The tilting cradle of a satellite stand hangs on two of these, and each also squeezes the brake on its side.

Positions run outward along the pivot axis from the cheek's inner face:

- Cheek: 0 to 12.7 mm, with a plain bush of 16 mm bore.
- Friction washers, bore 16.5 and outside 40 mm: −4 to 0, and 12.7 to 16.7 mm.
- Fixed block: 16 mm bore from 16.7 to 46.7 mm. Nothing may reach past 46.7.
- An M10 screw comes in from the outer end, its tip at 35.6 mm, and pulls outward with 11 kN.
- A fixed dog point, 7 mm in diameter, stands across the bore at 24.7 mm, its tip 5.2 mm from the axis. The part must slide about 1 mm each way past it, but never turn.
- Sideways load from the cheek: 3.7 kN.

Make four a year, for indoor use.

This piece is a pivot, a clamp bolt and a fixed brake face in one. It is turned in 42CrMo4, because tension and bending meet in the same 16 mm shank.

The sideways load acts about 10 mm from the block: 3.7 kN × 10.4 mm = 38 N·m, or 96 MPa. The clamp adds 11 kN / 200 mm² = 55 MPa.

- Head: 40 mm across, so it covers the whole friction washer, and 7 mm thick.
- Shank: 15.94 mm, free to slide in the 16 mm bores. At 49 mm long it ends 1.7 mm short of the limit, so the screw can still draw the brake tight as the washers wear.
- Outer end: tapped M10, 12 mm deep.
- Keyway: 7.1 mm wide, 10 mm long and 3 mm deep. It leaves the 7 mm dog point 1.5 mm of travel each way, but stops rotation when the cheek drags on the washer.

The model, in CadQuery:

```python
"""Pivot pin. z = 0 is the underside of its head, 4 mm inboard of the cheek's inner face; the shank runs outward along -z."""

import cadquery as cq

FORK_HALF = 378
BLOCK_W = 50
PIVOT_D = 16
PIVOT_L = 49
PIVOT_HEAD_D = 40
PIVOT_HEAD_H = 7
FRICTION_WASHER = (16.5, 40, 4)
SPOT_FACE = (41, 1)
BRAKE_SCREW = (10, 20)
PIVOT_KEY_X, PIVOT_KEYWAY = -16, (10, 7.1, 3)  # a dog-point screw lets the pin slide but not turn
CHEEK_T = 12.7
CHEEK_X = FORK_HALF - BLOCK_W / 2 + SPOT_FACE[1] - FRICTION_WASHER[2]  # outer face
PITCH = {2: 0.4, 3: 0.5, 4: 0.7, 5: 0.8, 6: 1, 8: 1.25, 10: 1.5, 12: 1.75}


def blind_bore(d, depth):
    """A threaded bore and its longer tap drill, up from the shank's end."""
    end = cq.Workplane("XY", origin=(0, 0, -PIVOT_L))
    drill = end.circle((d - PITCH[d]) / 2).extrude(depth + 3 * PITCH[d])
    return end.circle(d / 2).extrude(depth).union(drill)


def turned(profile):
    """A round piece about z from its (radius, height) corners."""
    return cq.Workplane("XZ").polyline(profile).close().revolve(360, (0, 0, 0), (0, 1, 0))


PIVOT_R = PIVOT_D / 2 - 0.03
PIVOT_HEAD_X = CHEEK_X - CHEEK_T - FRICTION_WASHER[2]
PIVOT_KEY_Z = PIVOT_HEAD_X - FORK_HALF - PIVOT_KEY_X
PIVOT_PROFILE = [(0, -PIVOT_L), (PIVOT_R - 1, -PIVOT_L), (PIVOT_R, 1 - PIVOT_L), (PIVOT_R, 0), (PIVOT_HEAD_D / 2, 0), (PIVOT_HEAD_D / 2, PIVOT_HEAD_H - 2),
                 (PIVOT_HEAD_D / 2 - 2, PIVOT_HEAD_H), (0, PIVOT_HEAD_H)]


def pivot_keyway():
    plane = cq.Plane(origin=(PIVOT_R, 0, PIVOT_KEY_Z), xDir=(0, 0, 1), normal=(1, 0, 0))
    return cq.Workplane(plane).slot2D(*PIVOT_KEYWAY[:2]).extrude(-PIVOT_KEYWAY[2])


keyway = pivot_keyway()
pin = turned(PIVOT_PROFILE).cut(blind_bore(BRAKE_SCREW[0], 12)).cut(keyway)

result = pin
```
